- Needed: 800 a year, four for each positioning stage.
- Task: close the openings through which a technician sets the drives. Behind them are parts at up to 120 V.
- Datum: middle of the recess in the stage's side wall, x along the wall, y up.
- Recess: 85.4 × 19.4 mm, 1.5 mm deep, corner radius 2.2 mm. Nothing may stand out of the wall.
- Openings behind it: an 8 mm bore at x -31.5, and a window with a round end from x 29 to 42, up to 13 mm high.
- Fixing threads: M2 at (±25, ±7), for ISO 2009 countersunk screws.
- The cover must be earthed through its screws. It carries no load but a finger's push, and is wiped with isopropanol.

Stock 1.5 mm sheet fills the recess flush, so the part needs only laser cutting, anodising and countersinking, in that order. 5052 matches the job: it carries no load.

The outline is 85 × 19 mm with 2 mm corners, which gives 0.2 mm of play on every side. The window reaches 42 mm from the middle and the cover 42.5 mm, so it overlaps by only 0.5 mm there; the play must not grow.

The holes are 2.4 mm, with 90° countersinks of 4.4 mm. These take 1 mm of the thickness and leave 0.5 mm of straight hole under the head. The countersinks come within 0.3 mm of the long edges, which is thin but carries no load. Anodising insulates, so the countersinks are cut after it: their bare metal earths the cover through its screws.

CAD program (build123d, mm):

```python
"""Side cover."""

from build123d import *

CLEAR = {2: 2.4, 3: 3.4, 6: 6.6}
SHEET = 1.5
COUNTERSINK = 4.4
COVER_L, COVER_H, COVER_R = 85, 19, 2
COVER_SCREWS = [(y, z) for y in (-25, 25) for z in (-7, 7)]

with BuildPart() as cover:
    with BuildSketch():
        RectangleRounded(COVER_L, COVER_H, COVER_R)
    extrude(amount=SHEET)
    with Locations([(x, y, SHEET) for x, y in COVER_SCREWS]):
        CounterSinkHole(CLEAR[2] / 2, COUNTERSINK / 2, counter_sink_angle=90)

result = cover.part
```
